We need the lower cover of a racing quadcopter's arm clamp, 400 a year. Take the frame's middle as datum, x forward.

Eight M3 flat-head screws with 6.7 mm heads enter from below: at (±24, ±11) and (±24, 0) through the arm roots, and at (±14, 0) into a central bar. They also locate the parts. The arm roots end at x = ±29.2.

Four board screws at (±10, ±10), with heads up to 6 mm across, must be reached from below while this piece stays in place.

A 15 mm battery strap lies across its upper face at x = 0, turns down over both long edges and pulls with 30 N. A 3 mm rubber pad is stuck underneath, and no screw head may come near the battery. Expect wet grass, grit and hard landings.

A flat cover with many holes is quickest to rout from sheet, here 2 mm twill carbon laminate, machined underside up so that the countersinks and outline come from one set-up.

Phenolic is the only laminate in stock, and it is not good enough for hard landings. The sections are sized for twill carbon laminate, at roughly 50 GPa and 500 MPa in bending; phenolic has about 7 GPa and 100 MPa, a seventh of the stiffness and a fifth of the strength, and it takes up water from wet grass. So the carbon sheet is bought in for this piece. It is routed with diamond-coated cutters and under extraction, as the dust is harmful and conducts. Its cut edges would saw at the strap, so both long edges are sanded smooth where the strap turns down.

Sinking a 6.7 mm head flush would take 1.8 mm of the 2 mm and leave a knife edge round the hole. I sink to 5.7 mm diameter instead. That is 1.3 mm deep, leaves 0.7 mm of straight hole to locate the screw, and lets the head stand 0.5 mm proud, well within the pad's 3 mm. The holes are 3.1 mm, a close fit.

Four 6.5 mm holes pass the board screws' heads. The long sides bulge round them and keep over 4 mm of sheet outside each hole. Two windows save weight. The strip between each window and the edge is 3.5 mm wide under the strap, so the 30 N pull needs a test.

The model, in build123d:

```python
"""Bottom plate."""

from build123d import *

POST_X, POST_Y = 24, 11
PLATE_T = 2  # twill carbon laminate
STACK_PITCH = 20  # flight stack standard 20 x 20, M3
M3_CLEAR = 3.1
ROOT_FACE_X = 29.2
TENON_PITCH = 14
SIDE_LOBE = [(0, 16.2, 30), (12, 18, 7)]
BOTTOM_OUTLINE = [(ROOT_FACE_X, 0, 30), (30, 17.6, 5), (17.5, 14.8, 6), *SIDE_LOBE[::-1]]
BOTTOM_WINDOW = [(0, 4.5, 2), (3.3, 8, 2), (3.3, 13, 1.5)]
ACCESS_D = 6.5  # passes the heads of the stack screws
SINK_D = 5.7  # sunk through two thirds of the plate: the heads stand 0.5 proud, well inside the pad's height
POSTS = [(x, y) for x in (POST_X, -POST_X) for y in (POST_Y, -POST_Y)]
LAPS = [(POST_X, 0), (-POST_X, 0)]
STACK = [(x * STACK_PITCH / 2, y * STACK_PITCH / 2) for x in (1, -1) for y in (1, -1)]
SPINE_SCREWS = [(TENON_PITCH, 0), (-TENON_PITCH, 0)]


def rounded(corners):
    """The face inside a ring of corners (x, y, radius)."""
    with BuildSketch() as sketch:
        with BuildLine():
            FilletPolyline([c[:2] for c in corners], radius=[c[2] for c in corners], close=True)
        make_face()
    face = sketch.face()
    return face if face.normal_at().Z > 0 else -face


def both_sides(half):
    """Corners mirrored about the x axis."""
    return half + [(x, -y, r) for x, y, r in half[::-1] if y]


def both_ends(half):
    """Corners mirrored about the y axis."""
    return half + [(-x, y, r) for x, y, r in half[::-1] if x]


with BuildPart() as plate:
    with BuildSketch():
        add(rounded(both_sides(both_ends(BOTTOM_OUTLINE))))
        with PolarLocations(0, 2):
            add(rounded(both_ends(BOTTOM_WINDOW)), mode=Mode.SUBTRACT)
        with Locations(*STACK):
            Circle(ACCESS_D / 2, mode=Mode.SUBTRACT)
    extrude(amount=PLATE_T)
    with Locations(Plane.XY.rotated((180, 0, 0))):
        with Locations(*POSTS, *LAPS, *SPINE_SCREWS):
            CounterSinkHole(M3_CLEAR / 2, SINK_D / 2, counter_sink_angle=90)

result = plate.part
```
